Five single-core cables enter a wall-mounted voltage stabiliser from below. Two identical jaws, one lying on a steel tongue and one turned over on top of it, are to grip them so that a pull doesn't reach the terminals. Design the jaw.
- Cables: 10 to 12.5 mm over the insulation, side by side at 19 mm pitch, the middle one on the centreline.
- The terminals hold the bare conductors with their axes about 9 mm above the tongue. The cables should run in nearly straight.
- The tongue has four M4 nuts on the clamp's line, midway between neighbouring cables: 9.5 and 28.5 mm either side of the centreline.
- Along the cables, the terminal block begins 7.5 mm from that line.
- The cover plate comes off past the clamped jaws. Its notch leaves 104 mm across, 24 above the tongue.
- The insulation must not be cut.
- Indoors, 0 to 40 °C.
- 2,400 a year.

One jaw shape serves above and below, so one mould makes both. The jaw is 96 long, 13 wide and 8.5 high, and passes the 104 mm notch. The outer cables lie beyond the last screw, so I choose glass-filled polyamide for stiffness.

Each seat has a 13 mm diameter and is cut 4.5 mm deep. With the jaws closed, 9 mm remains between opposite seats, so a 10 mm cable is squeezed before they meet. Its axis then lies 8.5 mm above the tongue, and that of a 12.5 mm cable about 10 mm, both close to the terminal's.

A pocket under each seat leaves two ridges about 3 mm wide. They press into the insulation, which can bulge between them. So that they don't cut it, all edges of the seats and of the pockets' mouths are rounded to 0.5 mm. The pocket is 11 mm across, so its mouth lies wholly within the seat. Its floor is 2.5 mm thick: one of 3 mm would leave walls only 1 mm high under the cable, too low for this rounding above an inside corner of 0.8 mm.

The thickest cable sets the seats' diameter and the jaw's height. In 12 mm seats and jaws 9 mm high, a 12.5 mm cable would rest on the seats' edges and hold the jaws about 4.6 mm apart. M4 x 25 screws would then have fewer than three threads in their nuts, and their heads, 25.7 mm up, would stand 1.7 mm too high for the plate. In the 13 mm seats it lies on the bottom and holds the jaws 3.5 mm apart. The heads end 23.6 mm up, and the screws reach right through their nuts.

A thinner cable would stay loose: one of 10 mm beside one of 12.5 mm has up to 2.5 mm of play. The fitting instructions therefore have the fitter build it up, before it is clamped, with adhesive-lined heat-shrink sleeve to the thickness of the others, in layers if need be. From 10 to 12.5 mm that takes 1.25 mm of sleeve all round. The grip is to be tested.

The part in FreeCAD (millimetres):

```python
"""Cable jaw."""

import math
import FreeCAD as App
import Part
from FreeCAD import Vector

WAY_XS = [19 * k for k in range(-2, 3)]
JAW_L = 96
JAW_W = 13
JAW_H = 8.5
JAW_WALL = 3
JAW_FLOOR = 2.5  # under the pockets
JAW_SEAT_D, JAW_SEAT_DEEP, JAW_POCKET = 13, 4.5, 11  # for cables of 10 to 12.5; thinner ones are sleeved to match the thickest
EDGE_R = 0.5  # wherever the insulation may touch
JAW_SCREW_XS = [(left + right) / 2 for left, right in zip(WAY_XS, WAY_XS[1:])]
CLEARANCE = {3: 3.4, 4: 4.5, 5: 5.5, 6: 6.6, 10: 11}
CLOSE_FIT = {3: 3.2, 4: 4.3}
MOULD_R = 0.8  # inside corners of the mouldings


def rounded_rectangle(length, width, radius, z):
    """A wire round the z axis, at height z."""
    x, y = length / 2 - radius, width / 2 - radius
    centres = [(x, y), (-x, y), (-x, -y), (x, -y)]
    arcs = [
        Part.makeCircle(radius, Vector(cx, cy, z), Vector(0, 0, 1), 90 * i, 90 * (i + 1))
        for i, (cx, cy) in enumerate(centres)
    ]
    starts = [
        Vector(x + radius, y, z),
        Vector(-x, y + radius, z),
        Vector(-x - radius, -y, z),
        Vector(x, -y - radius, z),
    ]
    ends = [
        Vector(x, y + radius, z),
        Vector(-x - radius, y, z),
        Vector(-x, -y - radius, z),
        Vector(x + radius, -y, z),
    ]
    edges = []
    for i in range(4):
        edges += [arcs[i], Part.makeLine(ends[i], starts[(i + 1) % 4])]
    return Part.Wire(edges)


def tapered_block(length, width, radius, z, end_z, taper):
    """A rounded block that narrows by the taper angle from z to end_z."""
    inset = abs(end_z - z) * math.tan(math.radians(taper))
    start = rounded_rectangle(length, width, radius, z)
    end = rounded_rectangle(length - 2 * inset, width - 2 * inset, radius - inset, end_z)
    return Part.makeLoft([start, end], True, True)


def edges_at(part, z):
    """Every edge whose middle lies at height z."""
    return [e for e in part.Edges if abs(e.CenterOfMass.z - z) < 0.01]


jaw = tapered_block(JAW_L, JAW_W, 2, 0, JAW_H, 1)

pocket = tapered_block(JAW_POCKET, JAW_W - 2 * JAW_WALL, 2 * MOULD_R, JAW_H, JAW_FLOOR, 1)
jaw = jaw.cut([pocket.translated(Vector(x, 0, 0)) for x in WAY_XS])
jaw = jaw.makeFillet(MOULD_R, edges_at(jaw, JAW_FLOOR))

seat_z = JAW_H - JAW_SEAT_DEEP + JAW_SEAT_D / 2
jaw = jaw.cut([
    Part.makeCylinder(JAW_SEAT_D / 2, JAW_W, Vector(x, -JAW_W / 2, seat_z), Vector(0, 1, 0))
    for x in WAY_XS
])
# Round the clamping face, the seats and the pockets' mouths, which lie within the seats
seats = [
    f for f in jaw.Faces
    if isinstance(f.Surface, Part.Cylinder) and abs(f.Surface.Radius - JAW_SEAT_D / 2) < 0.01
]
rims = [e for f in seats for e in f.Edges if e.CenterOfMass.z < JAW_H - 0.01]
jaw = jaw.makeFillet(EDGE_R, edges_at(jaw, JAW_H) + rims)

jaw = jaw.cut([
    Part.makeCone(CLEARANCE[4] / 2, CLOSE_FIT[4] / 2, JAW_H, Vector(x, 0, 0))
    for x in JAW_SCREW_XS
])

result = jaw
Part.show(result)
```
